- Turns the vertical stroke of a gripper's piston rod into sideways travel of one jaw, in both directions.
- Datum: the lever's pivot, a fixed 2.01 mm shaft.
- Rod: axis 7.2 mm to one side. It has a waist 1.82 mm high and 2.2 mm thick between collars that reach 2.9 mm from its axis. The waist's middle moves from 1.33 mm above the pivot to 1.33 mm below.
- Jaw pin: 2.4 mm, 3.7 mm below the pivot, moving 1 mm to each side.
- Jaw plates: one on each side, 3.5 mm apart; the lever also keeps them apart.
- Roller flanges: 4 mm across and 0.5 mm thick, standing in from each plate round the shaft.
- Finger heads start 5.2 mm below the pivot.
- Load: up to 25 N from the rod. Greased for life. 3,000 a year.

The jaw pin's path sets the swing: atan(1 / 3.7) = 15.1 degrees each way. For 1.33 mm of rod travel each way the nose must sit 1.33 / sin 15.1° = 5.1 mm from the pivot.

The lever is a flat profile milled from 420 stainless, hardened, and ground to 3.49 mm, so it fills the gap between the plates with 0.01 mm to spare.

The nose is a 1.8 mm round. Behind it the neck narrows to 1 mm to clear the rod's collars as the lever swings. Bending there is 25 x 1.2 / 0.58 = 52 MPa, which hardened steel takes easily.

The fork's slot is 2.42 mm wide and open at the bottom, because the pin's distance from the pivot changes from 3.7 to 3.83 mm. Its tips end 4.4 mm below the pivot, clear of the finger heads.

A recess in each face, 4.2 mm wide and 0.6 mm deep, takes a roller's flange.

The part in OpenSCAD (millimetres):

```openscad
// Lever 8.

$fn = 96;

travel = 2;  // of each jaw
shaft_d = 2;
track = 3.6;  // height of the oblong holes
gap = 3.5;  // between the two plates

// Drive pins and levers
drive_d = 2.4;
drive_out = 0;  // drive pin outward of the oblong's middle
drive_drop = 3.7;  // and below it
hub_d = 5.5;
nose_arm = 5.1;
nose_d = 1.8;
neck_t = 1;
fork_l = 4.4;  // the flanks run on 0.3 and more past the pin's furthest contact
fork_tip = 0.8;

GUIDE_PLAY = 0.01;  // of the levers between the slides
RUN = 0.02;  // of a lever on its shaft, its pin and the rod's head
PIN_OVER = 0.01;  // shafts and drive pins over their nominal size
MOUTH = 0.2;  // chamfer of holes
FLANGE = 0.2;  // a roller's flange stands this far over its track, and lies clear in the lever's recess
FLANGE_T = 0.5;
FLANGE_PLAY = 0.1;
NECK_R = 1.1;
eps = 0.01;

shift = travel / 2;  // of each slide from the middle, with the jaws open
pin_d = shaft_d + PIN_OVER;
lever_bore = pin_d + RUN;
flange_d = track + 2 * FLANGE;
recess_d = flange_d + 2 * FLANGE_PLAY;
recess_h = FLANGE_T + FLANGE_PLAY;

// The lever swings its nose equally above and below the shaft while the drive pin crosses from one end of its travel to the other.
lever_t = gap - GUIDE_PLAY;
fork_w = drive_d + RUN;
lever_open = atan((shift - drive_out) / drive_drop);
lever_shut = atan((shift + drive_out) / drive_drop);
swing = lever_open + lever_shut;
nose_lean = swing / 2 - lever_open;  // from square to the fork

function polar(r, a) = r * [cos(a), sin(a)];
function turned(p, a) = polar(norm(p), atan2(p.y, p.x) + a);

// Where a line from that point touches the lever's hub.
function hub_tangent(point, side) =
    polar(hub_d / 2, atan2(point.y, point.x) + side * acos(hub_d / 2 / norm(point)));

// A round nose on a neck for the rod's head and a fork for the drive pin, about the hub.
module lever_outline() {
    across = neck_t / 2 + NECK_R;
    neck = nose_arm - sqrt(pow(nose_d / 2 + NECK_R, 2) - pow(across, 2));
    nose = turned([nose_arm, 0], nose_lean);
    over = turned([neck, across], nose_lean);
    under = turned([neck, -across], nose_lean);
    outer = [-(fork_w / 2 + fork_tip), -fork_l];
    inner = [fork_w / 2 + fork_tip, -fork_l];

    difference() {
        // Hub and fork, with rounded tips
        offset(r = MOUTH) offset(delta = -MOUTH)
            difference() {
                union() {
                    polygon([nose, over, hub_tangent(over, 1), hub_tangent(outer, -1), outer, inner, under]);
                    circle(d = hub_d);
                }
                hull()
                    for (side = [-1, 1])
                        translate([0, -fork_l + side * (fork_l - drive_drop + FLANGE_PLAY / 2)])
                            circle(d = fork_w);
            }
        for (p = [over, under])
            translate(p) circle(NECK_R);
    }
    translate(nose) circle(d = nose_d);
}

// Recess and chamfer of the bore, in the lower face
module recess() {
    translate([0, 0, -eps])
        cylinder(d = recess_d, h = recess_h + eps);
    translate([0, 0, recess_h - eps])
        cylinder(r1 = lever_bore / 2 + MOUTH + eps, r2 = lever_bore / 2 - eps, h = MOUTH + 2 * eps);
}

// Origin: on the pivot, with the fork to -y. A recess in each face takes a roller's flange.
module lever() {
    difference() {
        linear_extrude(lever_t) lever_outline();
        translate([0, 0, -eps])
            cylinder(d = lever_bore, h = lever_t + 2 * eps);
        recess();
        translate([0, 0, lever_t]) mirror([0, 0, 1]) recess();
    }
}

lever();
```
